- Closes the right flank of an indoor floor-cleaning robot and carries a side sensor pod and a light strip.
- Datum: x outward from the robot's middle plane, y rearward of the wheel axle, z above the floor.
- Inside: wheel hub out to x = 225; base plate edge at x = 242 (z 90 to 120). Four bracket feet, 36 mm tall, are bonded to it with their faces at x = 242.85: z = 190 and 493 near y = -106, z = 290 and 620 near y = 175.
- Top, rear and front cheek covers end at x = 233. The sensor band ends at y = -255 above z = 213; the bumper at y = -262 at z = 22, leaning 6.5° rearward. A scanner slot lies between them. When struck, the bumper slides 10 mm back. Up to about z = 150 it passes outside the panel, with its inner face at x = 248; above, it turns inward to its top at z = 178, which comes back to y = -234.
- Light strip 20 mm wide along the upper front shoulder.
- Pod centre y = -10, z = 662, leaning 28° forward: five M3-size screws and a cable. Round M18 sensor at y = 196, z = 206.
- It comes off by sliding 6 mm back, then outward.
- Shoppers lean on it with up to 110 N. 250 a year.

A large, shallow shell at 250 a year suits vacuum forming in 3 mm ABS over one mould, then routing, drilling and painting.

The bracket feet and a 0.15 mm glue line put the inner face at x = 243, so the outside is flat at 246. That clears the base plate's edge by 1 mm and the hub by 18 mm.

The edge rolls inward on a 20 mm radius to x = 234.5. This stiffens a panel that people lean on, and leaves a 1.5 mm seam to the covers that end at 233. As those covers stop inboard of it, the panel can slide back past them.

The router cuts the front edge to follow band and bumper, and steps it back to y = -230 at the scanner slot, which runs out in a scoop 8 mm deep. The step starts at z = 146, so that the struck bumper's top stops 4 mm short of the panel; below it, the bumper passes 2 mm outside. A 20.3 mm notch along the shoulder takes the light strip. The pod gets five 3.4 mm holes and a 14 mm cable hole; the round sensor gets 18.5 mm. A low blister marks the wheel. No fixing shows on the face.

CAD program (build123d, mm):

```python
"""Right side panel. It is drawn at +x and mirrored at the end, so the brief's outward x is -x in the result."""

import math
from functools import cache
from build123d import *

MAX = (Align.CENTER, Align.CENTER, Align.MAX)
SIDES = (1, -1)


def sin(a):
    return math.sin(math.radians(a))


def cos(a):
    return math.cos(math.radians(a))


def tan(a):
    return math.tan(math.radians(a))


def both(*points):
    """Each point, and its mirror image in x."""
    return [(side * p[0], *p[1:]) for p in points for side in SIDES]


WALL = 3  # of every cover
SEAM = 1.5
HEM_Z = 22  # lower edge of the covers
FLANK_X, RIM_X, RIM_R = 246, 234.5, 20  # side panel: flat face, inner edge and radius of its rolled rim
LEAN, FOOT_Y, FOOT_Z = 13.25, -309, 299  # display face and its lower edge
CHEEK_DEPTH = 96
RAMP, RAMP_Z, TOP_Z = 22.5, 773, 856  # the top rises at this angle from this height at y = 0
SHOULDER_R, CREST_R = 200, 280
HANDLE_Y = 342
HANDLE_R = 520
HANDLE_Z = 796
NECK_Y, NECK_Z, WAIST_Z, BACK_Y = 194, 730, 600, 221  # rear wall
PROUD = 7  # the side panels stand this far beyond the rear wall
BAND_Z = 213
BAND_END = -255
BUMPER_STEPS = ((0, HEM_Z - 40), (0, 152), (13, 168), (50, 178))  # inset and height of its creases
BUMPER_END = -262
BUMPER_RAKE = 6.5
BLISTER, BLISTER_H = ((-122, -16), (-80, 72), (64, 72), (114, -16)), 18
SCOOP, SCOOP_DEPTH = ((-300, 166), (-150, 172), (-128, 226), (-300, 218)), 8
LIGHT_W, LIGHT_FROM, LIGHT_TO = 20, 565, 112  # light strip: its lower end's z, its rear end's y
POD_AT = (-10, 662)
POD_TILT = 28
FLANK_SENSOR, SENSOR_HOLE = (196, 206), 18.5
CREST_Y = (TOP_Z - RAMP_Z) / tan(RAMP)
HANDLE_AXIS = Axis((0, HANDLE_Y - HANDLE_R, 0), (0, 0, 1))


def face_y(z, depth=0):
    """y of the display face at height z, or of the plane that lies so deep behind it."""
    return FOOT_Y + (z - FOOT_Z) * tan(LEAN) + depth / cos(LEAN)


SHOULDER_Y = face_y(RAMP_Z, CHEEK_DEPTH) / (1 - tan(LEAN) * tan(RAMP))
SHOULDER = (SHOULDER_Y, RAMP_Z + SHOULDER_Y * tan(RAMP), SHOULDER_R)


def outline(*corners, inset=0):
    """A polygon through (x, y) or (x, y, corner radius), set in by so much all round."""
    with BuildSketch() as shape:
        Polygon(*[c[:2] for c in corners], align=None)
        for x, y, radius in (c for c in corners if len(c) > 2):
            fillet(shape.vertices().sort_by_distance((x, y, 0))[0], radius)
        if inset:
            offset(amount=-inset, kind=Kind.INTERSECTION)
    face = shape.face()
    return face if face.normal_at().Z > 0 else -face


def holes(places, d, depth=None, plane=Plane.XY):
    """Bores at (x, y) of the plane: so deep against its normal, or right through."""
    with Locations(plane), Locations(*places):
        Cylinder(d / 2, depth or 2000, align=MAX if depth else Align.CENTER, mode=Mode.SUBTRACT)


def pad(plane, shape, height, taper, radius=0):
    """A drafted boss on the plane, with its upper edge rounded."""
    with BuildPart() as boss:
        with BuildSketch(plane):
            add(shape)
        extrude(amount=height, taper=taper)
        if radius:
            fillet(boss.faces().sort_by(Axis(plane.origin, plane.z_dir))[-1].edges(), radius)
    return boss.part


def flank_outline(inset=0):
    """The edge of the side panel's rim, before its front and lower edges are trimmed."""
    tip = HANDLE_AXIS.position.Y + math.sqrt(HANDLE_R**2 - RIM_X**2)
    return outline((-290, -30, 30), (BACK_Y + PROUD, -30, 30), (BACK_Y + PROUD, WAIST_Z, 300), (NECK_Y + PROUD - 3, NECK_Z, 45), (tip + 4, HANDLE_Z, 26),
                   (tip - 2, TOP_Z, 26),
                   (CREST_Y, TOP_Z, CREST_R), SHOULDER, (face_y(FOOT_Z, CHEEK_DEPTH), FOOT_Z, 34), (-290, FOOT_Z, 30), inset=inset)


@cache
def flank_form(w):
    roll = RIM_R - math.sqrt(RIM_R**2 - (RIM_R - FLANK_X + RIM_X) ** 2)
    with BuildPart() as form:
        add(pad(Plane.YZ.offset(FLANK_X - RIM_R - 5), flank_outline(w - roll), RIM_R + 5 - w, 0, RIM_R - w))
        add(pad(Plane.YZ.offset(FLANK_X - w - 1), outline(*[(*p, 30) for p in BLISTER], inset=w * tan(22.5)), BLISTER_H + 1, 45, 9 - w))
        add(pad(Plane((FLANK_X - w + 1, 0, 0), (0, -1, 0), (-1, 0, 0)), outline(*[(-y, z, 20) for y, z in SCOOP], inset=-w * tan(17.5)), SCOOP_DEPTH + 1, 55),
            mode=Mode.SUBTRACT)
    return form.part


def flank_trim():
    """What the router leaves of the side panel: the seams to band and bumper, and the end of the scanner slot."""
    rake = BUMPER_END + 3 + (BUMPER_STEPS[1][1] - 6 - HEM_Z) * tan(BUMPER_RAKE)
    return outline((BUMPER_END + 3, HEM_Z), (400, HEM_Z), (400, 900), (BAND_END + SEAM, 900), (BAND_END + SEAM, BAND_Z), (-230, BAND_Z, 5),
                   (-230, BUMPER_STEPS[1][1] - 6, 5), (rake, BUMPER_STEPS[1][1] - 6))


def light_outline(outer, inner, ends=0):
    """A band along the shoulder of the side panel, between two distances from its edge."""
    with BuildSketch() as band:
        add(flank_outline(outer))
        add(flank_outline(inner), mode=Mode.SUBTRACT)
        low, rear = (face_y(LIGHT_FROM, CHEEK_DEPTH), LIGHT_FROM), (LIGHT_TO, RAMP_Z + LIGHT_TO * tan(RAMP))
        with Locations(Location(low, -LEAN)), Locations((0, -ends)):
            Rectangle(900, 900, align=(Align.CENTER, Align.MIN), mode=Mode.INTERSECT)
        with Locations(Location(rear, RAMP)), Locations((ends, 0)):
            Rectangle(500, 900, align=(Align.MAX, Align.CENTER), mode=Mode.INTERSECT)
    return band.faces().sort_by_distance((*SHOULDER[:2], 0))[0]


def light_notch():
    return light_outline(-4, LIGHT_W + 0.3, 0.8)


POD = Plane((FLANK_X, *POD_AT), (0, -sin(POD_TILT), cos(POD_TILT)), (1, 0, 0))  # x up the side pod, y toward its window, z outward
POD_SCREWS, POD_LEAD, EYE_SCREWS = ((46, -12), (-46, -12), (0, -38)), (0, 16), both((24, 16))


@cache
def flank_panel():
    with BuildPart() as panel:
        add(flank_form(0))
        add(flank_form(WALL), mode=Mode.SUBTRACT)
        with BuildSketch(Plane.YZ.offset(RIM_X)):
            add(flank_trim())
            add(light_notch(), mode=Mode.SUBTRACT)
        extrude(amount=40, mode=Mode.INTERSECT)
        holes([*POD_SCREWS, *EYE_SCREWS], 3.4, plane=POD)
        holes([POD_LEAD], 14, plane=POD)
        holes([FLANK_SENSOR], SENSOR_HOLE, plane=Plane.YZ)
    return panel.part


part = flank_panel()

with BuildPart() as other:
    add(part.mirror(Plane.YZ))

result = other.part
```
